When the tug backs onto a trolley, the towing eye must find its place under the hitch pin. We want a pair of guides, one on each side. Zero is the pin's axis, x points sideways and y astern.

The eye is 64 mm across with a 28 mm hole for the 24.8 mm pin. Its bar is 40 mm wide and 16 mm thick, and once coupled it swings 70° to either side. The guides stand out from a steel plate whose face is at y = −57.6 mm, midway between two jaws 36 mm apart. A 12 mm sensor points at the eye along the centreline, with its face at y = −33.5 mm. Bolt washers on the plate begin at x = ±62 mm.

Under braking the train pushes the eye forward, with up to 1,000 N. 300 pieces a year.

Each guide is a wing cut from 15.88 mm S235 plate, as thick as the bar. An eye midway between the jaws meets its full edge. One that lies on the lower jaw sits 10 mm lower, and still meets about 6 mm of it. One outline does everything, and the piece needs only a laser.

Near the pin the wing is cut to a radius of 33 mm, 1 mm larger than the eye's. A pushed eye therefore rests in this seat before the pin takes up its 1.6 mm of play, and it stops short of the sensor's face.

Outside the seat, the astern edge is the funnel. A steeper one would centre the eye better but would block the bar. The edge lies parallel to the bar at its full 70° swing, with 2 mm of play, which makes a slant of 20°.

The wing runs from x = 7 mm, 1 mm clear of the sensor, to x = 60 mm, 2 mm short of the washers. The outer corner is rounded to 2 mm.

The model, in CadQuery:

```python
"""Eye guide. The pin's axis is at x = 0, y = HITCH_Y here, not at zero as in the brief."""

import math
import cadquery as cq

PLATE = 9.53
SLAB = 15.88
HITCH_PLATE_Y = 487
HITCH_Y = 570
CLEVIS_Y = HITCH_PLATE_Y + SLAB
GUIDE_X, GUIDE_R, GUIDE_PLAY = (7, 60), 33, 2  # two wings lead the eye to its seat under the pin, as steeply as the drawbar's swing allows
DRAWBAR = (260, 40)
DRAWBAR_SWING = 70


def sin(degrees):
    return math.sin(math.radians(degrees))


def cos(degrees):
    return math.cos(math.radians(degrees))


def make_eye_guide():
    """One of the two wings; its slanted edge lies along the drawbar at full swing."""
    edge = [(x, HITCH_Y + (x * cos(DRAWBAR_SWING) - DRAWBAR[1] / 2 - GUIDE_PLAY) / sin(DRAWBAR_SWING)) for x in GUIDE_X]
    eye = cq.Workplane("XY", origin=(0, HITCH_Y, 0)).circle(GUIDE_R).extrude(SLAB)
    return (
        cq.Workplane("XY")
        .polyline([(x, CLEVIS_Y + PLATE) for x in GUIDE_X] + edge[::-1])
        .close()
        .extrude(SLAB)
        .edges("|Z")
        .edges(">Y")
        .fillet(2)
        .cut(eye)
    )


result = make_eye_guide()
```
